This panel closes the front of an outdoor electrical box and carries its three signal lamps; heights are from the ground and widths from the centreline. The lamps snap into 12.7 mm holes at 22.5 mm pitch, 302 mm up, and grip a panel of up to 1.8 mm, and their cover is held by 3 mm screws at ±38.3 mm on the same line. It fits between side panels 281 mm apart, which have 5 mm pegs 25 mm up and 8.5 mm behind its face and 10 mm round nuts 358.5 mm up and 19 mm behind it; it also meets the bottom panel's upturned edge from 4 mm up, two rails with 5.3 mm holes at ±126.5 mm and 155 mm up, and the lid's seal at 363.9 mm. We make 2,000 panels a year.

The lamps' grip sets the upper limit on thickness: 1.5 mm DC01 with about 0.07 mm of powder coat on each face makes 1.64 mm, inside their 1.8 mm.

The panel is punched and then folded along both upright edges. The flanges are 18 mm deep for spot welds to the sides, and their 5.3 mm holes drop over the sides' pegs. The top 16 mm of each flange is only 9 mm deep, so it stays clear of the nuts, which begin 14 mm behind the face.

The lower edge has no flange. It runs flat to 4 mm above the ground and laps the bottom panel's upturned edge. Two half-sheared pegs, 5 mm across and 0.9 mm high, locate the rails for welding. The cover's screws pass through 3.6 mm holes, which leave 0.3 mm of play all round.

The part in build123d (millimetres):

```python
"""Front wall, lying on its outer face: x is the height from the ground, y runs across from the centreline, z points into the box."""

from build123d import *

WIDTH = 284
HEIGHT = 368
T, BEND_R = 1.5, 1.2  # 16 gauge steel
BEND_OUT = BEND_R + T
INNER_W = WIDTH - 2 * T
FLOOR_Z = 4
LAP = 18
TOP_LAP, TOP_LAP_L = 9, 16  # the walls' flanges are cut back beside the lid's nuts
PEG_D, PEG_H, PEG_HOLE = 5, 0.9, 5.3  # half-shears locate the panels for welding
SIDE_PEG_IN, SIDE_PEG_Z = 8.5, 25
RAIL_PEG_X, RAIL_PEG_Z = 126.5, 155
RAIL_PEGS = [(RAIL_PEG_Z, s * RAIL_PEG_X) for s in (-1, 1)]
GASKET_SET = 2.6
WALL_TOP = HEIGHT - T - GASKET_SET
LAMP_Z = 302
LAMP_PITCH = 22.5
LAMP_HOLE = 12.7
BOSS_X = 38.3
BOSS_HOLE = 3.6
Y = Vector(0, 1, 0)
Z = Vector(0, 0, 1)
UP = (Align.CENTER, Align.CENTER, Align.MIN)


def flange(corner, out, up, height, span, t=T, r=BEND_R):
    """A square bend and its leg: the sheet runs along out to the outer corner, and turns toward up."""
    with BuildPart() as part:
        with BuildSketch(Plane(corner, out, out.cross(up))):
            with Locations((-r - t, r + t)):
                Circle(r + t)
                Circle(r, mode=Mode.SUBTRACT)
                Rectangle(r + t, r + t, align=(Align.MIN, Align.MAX), mode=Mode.INTERSECT)
            with Locations((0, r + t)):
                Rectangle(t, height - r - t, align=(Align.MAX, Align.MIN))
        extrude(amount=span / 2, both=True)
    return part.part


def web(x0, x1, width, y=0):
    with Locations(((x0 + x1) / 2, y)):
        Box(x1 - x0, width, T, align=UP)


def half_shear(d=PEG_D, h=PEG_H):
    Cylinder(d / 2, T + h, align=UP)
    Cylinder(d / 2, h, align=UP, mode=Mode.SUBTRACT)


def wall(bottom):
    start = FLOOR_Z + BEND_OUT
    with BuildPart() as part:
        web(bottom, WALL_TOP, INNER_W - 2 * BEND_OUT)
        for s in (-1, 1):
            add(flange(((start + WALL_TOP) / 2, s * INNER_W / 2, 0), Y * s, Z, LAP, WALL_TOP - start))
        with Locations((WALL_TOP, 0, TOP_LAP)):
            Box(2 * TOP_LAP_L, WIDTH, LAP, align=UP, mode=Mode.SUBTRACT)
        with Locations(Location((SIDE_PEG_Z, 0, SIDE_PEG_IN), (90, 0, 0))):
            Hole(PEG_HOLE / 2)
        with Locations(*RAIL_PEGS):
            half_shear()
    return part.part


with BuildPart() as part:
    add(wall(FLOOR_Z))
    with Locations((LAMP_Z, 0)):
        with GridLocations(0, LAMP_PITCH, 1, 3):
            Hole(LAMP_HOLE / 2)
        with GridLocations(0, 2 * BOSS_X, 1, 2):
            Hole(BOSS_HOLE / 2)

result = part.part
```
